- Task: lock a swinging eccentric in either of two positions; a person pulls it up by a knob to release it.
- Datum: the gearbox cover's top face, z 0, on the pin's axis.
- Eccentric: top of its 28 mm body at z -15, with 5.5 mm holes, 4.5 deep.
- Housing: 5.1 mm hole from its face at z -11 down to the eccentric. The pin comes to rest on that face.
- Guide above: 4.3 mm bore for the stem, with a 4 x 1 mm O-ring in a 5.7 mm groove from z 2.3 to 3.6; 7.1 mm bore whose shoulder at z -4.5 ends the lift. The pin goes in from below.
- Spring, 5.8 mm outside and 4.6 inside, pushes the pin down from z 1.5. It is 10.5 mm long when fitted.
- Knob: foot at z 8, tapped M3, 7.5 deep.
- Load: 200 N on the clutch lever, 52 mm out, puts about 0.9 kN across the tip.
- Yearly need: 2,000. Damp surroundings.

The load shears the nose where housing and eccentric meet, and bends it too. The 4.96 mm nose sees 900 / 19.3 = 47 MPa in shear. With the load halfway down the 4 mm in the eccentric, bending puts 900 x 2 / 12.0 = 150 MPa on its surface. 303 stainless yields at 190 MPa or more even when annealed, so it carries both, and the steel is picked for turning and for damp.

The nose reaches z -19. That puts 4 mm of it in the eccentric and keeps it 0.5 mm off the hole's floor, so the collar always lands first on the housing. Lifted by 4.5 mm, the tip clears the eccentric by 0.5 mm.

The collar does three jobs: it rests on the housing, carries the spring, and ends the lift at the guide's shoulder. At 6.8 mm across and 2 mm high, it tops out at z -9 and so sets the spring's length.

Above it a 4 mm stem passes through spring and guide. It ends in an M3 stud, 6 mm long, with an undercut so that the knob seats on the shoulder. The knob goes on last, after the pin is in its guide.

The guide's O-ring is only about 3.7 mm inside before the stem enters, so a sharp 4 mm edge would catch 0.15 mm of rubber all round and could cut it. The stem's top therefore has a cone 0.25 mm deep and 1 mm long, whose 3.5 mm end slips into the ring. That leaves the knob a shoulder 0.25 mm wide round the M3 thread. With the pin down, the cone starts at z 7, 3.4 mm above the ring's groove, so the ring always seals on the full 4 mm.

CAD program (CadQuery, mm):

```python
"""Plunger pin."""

import cadquery as cq

PLAY = 0.04
CLUTCH_Z = -18
ECCENTRIC_D = {"front": 24, "rear": 28}
COVER_T = 11
INDEX_DEPTH = 4.5
PLUNGER_D = 5
PLUNGER_COLLAR = (6.8, 2)
PLUNGER_STEM = 4
PLUNGER_LEAD = (0.25, 1)  # depth and length of the cone that enters the guide's O-ring
KNOB_FOOT = 8
KNOB_TAP_D, KNOB_STUD = 3, 6
PLUNGER_TIP, COLLAR_TOP = CLUTCH_Z + ECCENTRIC_D["rear"] / 2 - INDEX_DEPTH + 0.5 - COVER_T, PLUNGER_COLLAR[1] - COVER_T


def groove(r, start, width, depth):
    return cq.Workplane("XY", origin=(0, 0, start)).circle(r + 1).circle(r - depth).extrude(width)


def plunger_profile():
    """From the stud for the knob down to the tip; the collar lands on the housing."""
    stud, stem, collar, nose, top = KNOB_TAP_D / 2, PLUNGER_STEM / 2, PLUNGER_COLLAR[0] / 2, (PLUNGER_D - PLAY) / 2, KNOB_FOOT + KNOB_STUD
    return [(stud - 0.4, top), (stud, top - 0.4), (stud, KNOB_FOOT), (stem - PLUNGER_LEAD[0], KNOB_FOOT), (stem, KNOB_FOOT - PLUNGER_LEAD[1]), (stem, COLLAR_TOP), (collar, COLLAR_TOP),
            (collar, -COVER_T), (nose, -COVER_T), (nose, PLUNGER_TIP + 0.5), (nose - 0.5, PLUNGER_TIP)]


pin = (
    cq.Workplane("XZ")
    .polyline([(0, KNOB_FOOT + KNOB_STUD), *plunger_profile(), (0, PLUNGER_TIP)])
    .close()
    .revolve(360, (0, 0, 0), (0, 1, 0))
    .cut(groove(KNOB_TAP_D / 2, KNOB_FOOT, 1.1, 0.35))
)

result = pin
```
